The slow output half of a robot joint reducer turns the arm with 410 N m, or 2,060 N m at an emergency stop; measured from the middle of its output face, the arm uses nine M10 threads on an 85 mm circle (three groups 120 degrees apart, 22.5 degrees within a group), a 30 mm H7 bore and a 6 mm dowel at 31 mm radius, in line with a middle thread. A seal runs on 118 mm, a main bearing ring of 104 mm bore and 11.5 mm width starts 10.8 mm deep, and midway between the thread groups, at 33.75 mm radius, three 26 mm bearing cups lie 9.3 to 19.5 mm deep under DIN 472 rings, with 30 mm washers turning below them from 21.3 mm. Two discs orbit by 1.15 mm beyond 22.9 mm depth, with 33 mm crank bores and rims from 56 mm radius, and behind them, at 43.5 mm, a rear half takes half the torque; 12,000 a year.

The carrier must grip both sides of the discs, so a 22.5 mm plate and three posts are forged in one piece from 42CrMo4. The forging is quenched and tempered to 30 HRC before finish machining, so that the quench can't warp threads and ring grooves, then ground with its rear half fitted.

The posts stand between the cranks, from 22 to 49 mm radius, with flanks hollowed to 22 mm about each crank axis. That leaves room for a wall of disc between post and crank bore. They are 21 mm high and end at the joint with the rear half. Each has two M8 threads and one 8 mm dowel hole there: the screws clamp, and the dowels locate and take what friction doesn't.

The bearing seat is 104.02 mm for a light press. The M10 holes are blind, so grease can't follow the screws. Recesses of 31 mm, 1.5 mm deep, clear the washers. A tapered edge on the output flange leads the seal lip on.

The model, in CadQuery:

```python
"""Output carrier."""

from math import cos, hypot, radians, sin, tan
import cadquery as cq

DISC_T = 10
DISC_PLAY = 0.1
MODULE, PINION_TEETH, GEAR_TEETH = 1.25, 13, 41
CRANKS = 3
CRANK_R = MODULE * (PINION_TEETH + GEAR_TEETH) / 2
CHAMFER, EDGE_BREAK, ROOT_R = 0.5, 0.3, 0.4
MAIN_PRESS = 0.02
DRILL_POINT = 140
MAIN_D = 104
MAIN_W = 12
TAPER_OD = 26
TAPER_W = 12
WASHER_T = 1.4
WASHER_ROOM_D, WASHER_ROOM_DEPTH = 31, 1.5
RING_T, RING_GROOVE_D, RING_GROOVE_W = 1.2, 27.2, 1.3  # DIN 472, 26 x 1.2
OUTPUT_D, PLATE_T, SEAL_LEAD = 118, 22.5, (0.7, 1.2)
CENTRE_D, RECESS_D, RECESS_DEPTH = 30, 42, 0.5  # H7 pilot for the arm
OUTPUT_THREAD, OUTPUT_TAP_DRILL, OUTPUT_CIRCLE_D, OUTPUT_STEP = 10, 8.5, 85, 22.5  # M10
OUTPUT_THREAD_DEPTH, OUTPUT_DRILL_DEPTH = 15, 19.5
LOCATOR_D, LOCATOR_R = 6, 31  # H7 for an ISO 2338 dowel of the arm
LOCATOR_DEPTH = 8
POST_ANGLE = 180 / CRANKS
POST_H, POST_INNER_R, POST_OUTER_R, POST_FLANK_R, POST_CORNER_R = 21, 22, 49, 22, 5
SCREW_D = 8
SCREW_R, SCREW_SPREAD = 41, 14
SCREW_TAP_DRILL, SCREW_THREAD_DEPTH, SCREW_DRILL_DEPTH = 6.8, 14, 17.5
DOWEL_D = 8
DOWEL_R = 30
DOWEL_DEPTH = 10
HOLE_STOCK, HOLE_RUN_OUT = 0.3, 1.5  # the drilled end under a blind ground hole
LAND_W = 2 * DISC_T + 4 * DISC_PLAY
FACE = POST_H / 2 + PLATE_T
MAIN_SEAT_D = MAIN_D + MAIN_PRESS
CARRIER_SHOULDER = FACE - LAND_W / 2 - MAIN_W
CHEEK = POST_H / 2 - 0.2  # the thrust washers keep the cages off the carrier
JOURNAL_END = CHEEK + WASHER_T + TAPER_W


def polar(radius, angle):
    return radius * cos(radians(angle)), radius * sin(radians(angle))


CRANK_ANGLES = [360 * k / CRANKS for k in range(CRANKS)]
CRANK_SPOTS = [polar(CRANK_R, a) for a in CRANK_ANGLES]
DOWEL_SPOTS = [polar(DOWEL_R, a + POST_ANGLE) for a in CRANK_ANGLES]
SCREW_SPOTS = [polar(SCREW_R, a + POST_ANGLE + k * SCREW_SPREAD) for a in CRANK_ANGLES for k in (-1, 1)]
OUTPUT_SPOTS = [polar(OUTPUT_CIRCLE_D / 2, a + POST_ANGLE + k * OUTPUT_STEP) for a in CRANK_ANGLES for k in (-1, 0, 1)]
LOCATOR_SPOT = polar(LOCATOR_R, POST_ANGLE)
FRONT_GROOVE = FACE - JOURNAL_END - RING_T + RING_GROOVE_W  # depth of each ring groove's lower wall


def half_section(*corners):
    """A section to revolve about Z. A corner is (diameter, z)."""
    return cq.Workplane("XZ").polyline([(d / 2, z) for d, z in corners]).close()


def point_length(d):
    return d / 2 / tan(radians(DRILL_POINT / 2))


def blind_hole(d, depth, drill_d, drill_depth, mouth):
    """The room of a tapped or ground hole below z = 0, with its chamfered mouth and the drill's point."""
    return half_section(
        (0, 0), (d + 2 * mouth, 0), (d, -mouth), (d, -depth), (drill_d, -depth),
        (drill_d, -drill_depth), (0, -drill_depth - point_length(drill_d)),
    ).revolve(360, (0, 0, 0), (0, 1, 0))


def bearing_bore(length):
    """The room of a crank bearing below z = 0, under the room of its thrust washer."""
    return half_section(
        (0, 0), (WASHER_ROOM_D + 2 * EDGE_BREAK, 0), (WASHER_ROOM_D, -EDGE_BREAK),
        (WASHER_ROOM_D, -WASHER_ROOM_DEPTH), (TAPER_OD + 2 * CHAMFER, -WASHER_ROOM_DEPTH),
        (TAPER_OD, -WASHER_ROOM_DEPTH - CHAMFER), (TAPER_OD, CHAMFER - length),
        (TAPER_OD + 2 * CHAMFER, -length), (0, -length),
    ).revolve(360, (0, 0, 0), (0, 1, 0))


def crank_posts():
    """The three posts between the cranks."""
    base = cq.Workplane("XY", origin=(0, 0, -PLATE_T))
    flanks = base.pushPoints(CRANK_SPOTS).circle(POST_FLANK_R).extrude(-POST_H)
    return (
        base.circle(POST_OUTER_R).circle(POST_INNER_R).extrude(-POST_H)
        .cut(flanks)
        .edges("|Z")
        .filter(lambda e: min(abs(hypot(e.Center().x, e.Center().y) - r)
                              for r in (POST_OUTER_R, POST_INNER_R)) < 0.001)
        .fillet(POST_CORNER_R)
    )


def at_spots(tool, spots, z=0):
    return (
        cq.Workplane("XY", origin=(0, 0, z))
        .pushPoints(spots)
        .eachpoint(lambda loc: tool.val().moved(loc), True)
    )


def upward(tool):
    return tool.rotate((0, 0, 0), (1, 0, 0), 180)


lead_r, lead_z = SEAL_LEAD
crank_bore = bearing_bore(PLATE_T)
output_hole = blind_hole(OUTPUT_THREAD, OUTPUT_THREAD_DEPTH, OUTPUT_TAP_DRILL, OUTPUT_DRILL_DEPTH, CHAMFER)
locator_hole = blind_hole(LOCATOR_D, LOCATOR_DEPTH, LOCATOR_D - HOLE_STOCK, LOCATOR_DEPTH + HOLE_RUN_OUT, EDGE_BREAK)
screw_hole = blind_hole(SCREW_D, SCREW_THREAD_DEPTH, SCREW_TAP_DRILL, SCREW_DRILL_DEPTH, EDGE_BREAK)
dowel_hole = blind_hole(DOWEL_D, DOWEL_DEPTH, DOWEL_D - HOLE_STOCK, DOWEL_DEPTH + HOLE_RUN_OUT, EDGE_BREAK)

carrier = (
    cq.Workplane("XZ")
    .moveTo(RECESS_D / 2, 0)
    .lineTo(OUTPUT_D / 2 - lead_r, 0)
    .lineTo(OUTPUT_D / 2, -lead_z)
    .lineTo(OUTPUT_D / 2, -CARRIER_SHOULDER + CHAMFER)
    .lineTo(OUTPUT_D / 2 - CHAMFER, -CARRIER_SHOULDER)
    .lineTo(MAIN_SEAT_D / 2 + ROOT_R, -CARRIER_SHOULDER)
    .tangentArcPoint((-ROOT_R, -ROOT_R))
    .lineTo(MAIN_SEAT_D / 2, -PLATE_T + CHAMFER)
    .lineTo(MAIN_SEAT_D / 2 - CHAMFER, -PLATE_T)
    .lineTo(CENTRE_D / 2 + CHAMFER, -PLATE_T)
    .lineTo(CENTRE_D / 2, -PLATE_T + CHAMFER)
    .lineTo(CENTRE_D / 2, -RECESS_DEPTH - CHAMFER)
    .lineTo(CENTRE_D / 2 + CHAMFER, -RECESS_DEPTH)
    .lineTo(RECESS_D / 2 - ROOT_R, -RECESS_DEPTH)
    .tangentArcPoint((ROOT_R, ROOT_R))
    .close()
    .revolve(360, (0, 0, 0), (0, 1, 0))
)
# Posts
carrier = carrier.union(crank_posts())
# Crank bores with their ring grooves
ring_grooves = (
    cq.Workplane("XY", origin=(0, 0, -FRONT_GROOVE))
    .pushPoints(CRANK_SPOTS)
    .circle(RING_GROOVE_D / 2)
    .extrude(RING_GROOVE_W)
)
carrier = carrier.cut(at_spots(upward(crank_bore), CRANK_SPOTS, -PLATE_T)).cut(ring_grooves)
# Threads and dowel hole for the arm
carrier = carrier.cut(at_spots(output_hole, OUTPUT_SPOTS)).cut(at_spots(locator_hole, [LOCATOR_SPOT]))
# Threads and dowel holes for the rear half
carrier = (
    carrier
    .cut(at_spots(upward(screw_hole), SCREW_SPOTS, -PLATE_T - POST_H))
    .cut(at_spots(upward(dowel_hole), DOWEL_SPOTS, -PLATE_T - POST_H))
)

result = carrier
```
